The steering horn of a servo sits on this part, which has the common 25-tooth, 5.9 mm spline and takes an M2.5 horn screw. It is fixed in a brass output wheel. Measured from the end of that wheel's journal, the spline stands 3.1 mm out, and the wheel's blind bore is 4.2 mm in diameter to 4.8 mm deep, then 3.8 mm to 8.7 mm deep. The journal, 6 mm outside, runs in a bearing and a seal over its 4.75 mm length and must stay round; the bearing, with a 6 mm bore, is fitted over the spline. The horn brings 0.23 N m and a side pull of 21.6 N, outdoors and in water; 30,000 a year.

The spline is too fine for our hobs, so it is bought as drawn 25T brass bar. The lathe turns away the teeth where they are not wanted, which keeps shank and spline on one axis.

Below the 3.1 mm of spline comes a 4.19 mm shank, 4.5 mm long. It fits the bore with 0.01 mm of play, guides the part against the horn's side pull and puts no press-fit stress on the thin journal. Only the last 4 mm is knurled, after it is turned to 3.82 mm in diameter. It grips from 4.8 mm down, just below the journal, which therefore stays round.

Torsion in the knurled end is 16 x 230 / (pi x 3.82^3) = 21 MPa, so brass is enough.

The M2.5 thread is 5.5 mm deep with a countersunk mouth, and its drill stops at 7.5 mm. The lower end stays solid, so water in the thread goes no further.

CAD program (build123d, mm):

```python
"""Output shaft. z = 0 is its lower, knurled end; the end of the wheel's journal lies at z = 8.5.

BOSS_Z and SPLINE_TOP are heights in the servo, of that journal's end and of the spline's top.
"""

from math import cos, pi, sin
from build123d import *

BOSS_Z = 28.9
LEAD_IN = 0.3
BREAK = 0.1
PRESS = 0.02
SPLINE_TEETH, SPLINE_D, SPLINE_ROOT, SPLINE_LAND = 25, 5.9, 5.3, 0.1  # 25T servo horn spline
SPLINE_TOP, SPLINE_BREAK = 32, 0.15
HORN_THREAD, HORN_PITCH, HORN_SINK = 2.5, 0.45, 3.1  # M2.5 horn screw
HORN_THREAD_L, HORN_DRILL_L = 5.5, 7.5
SHANK_D = 4.2
SHANK_L = 4.5
SHANK_PLAY = 0.01
GRIP_D = 3.8
GRIP_L = 4


def turned(profile):
    """The half section of a round piece, from (radius, z) points."""
    with BuildSketch(Plane.XZ) as half:
        Polygon(*profile, align=None)
    return half.sketch


SPLINE_Z = GRIP_L + SHANK_L
SHAFT_L = SPLINE_Z + SPLINE_TOP - BOSS_Z
SHAFT_STEPS = [((GRIP_D + PRESS) / 2 - BREAK, 0), ((GRIP_D + PRESS) / 2, LEAD_IN), ((GRIP_D + PRESS) / 2, GRIP_L),
               ((SHANK_D - SHANK_PLAY) / 2, GRIP_L + LEAD_IN), ((SHANK_D - SHANK_PLAY) / 2, SPLINE_Z),
               (SPLINE_D / 2 - SPLINE_BREAK, SPLINE_Z), (SPLINE_D / 2 + SPLINE_BREAK, SPLINE_Z + 2 * SPLINE_BREAK), (SPLINE_D / 2 + SPLINE_BREAK, SHAFT_L - 2 * SPLINE_BREAK), (SPLINE_D / 2 - SPLINE_BREAK, SHAFT_L)]


def spline_outline():
    """The corners of the spline's section: straight flanks, with a land at each tip and root."""
    pitch = 2 * pi / SPLINE_TEETH
    tip, root = SPLINE_LAND / SPLINE_D, SPLINE_LAND / SPLINE_ROOT
    tooth = ((SPLINE_D, -tip), (SPLINE_D, tip), (SPLINE_ROOT, pitch / 2 - root), (SPLINE_ROOT, pitch / 2 + root))
    return [(d / 2 * cos(k * pitch + turn), d / 2 * sin(k * pitch + turn)) for k in range(SPLINE_TEETH) for d, turn in tooth]


with BuildPart() as shaft:
    revolve(turned([(0, 0), *SHAFT_STEPS, (0, SHAFT_L)]))
    with BuildSketch():
        Polygon(*spline_outline(), align=None)
    extrude(amount=SHAFT_L, mode=Mode.INTERSECT)
    with Locations((0, 0, SHAFT_L)):
        CounterSinkHole(HORN_THREAD / 2, HORN_SINK / 2, HORN_THREAD_L, 90)
        Hole((HORN_THREAD - HORN_PITCH) / 2, HORN_DRILL_L)

result = shaft.part
```
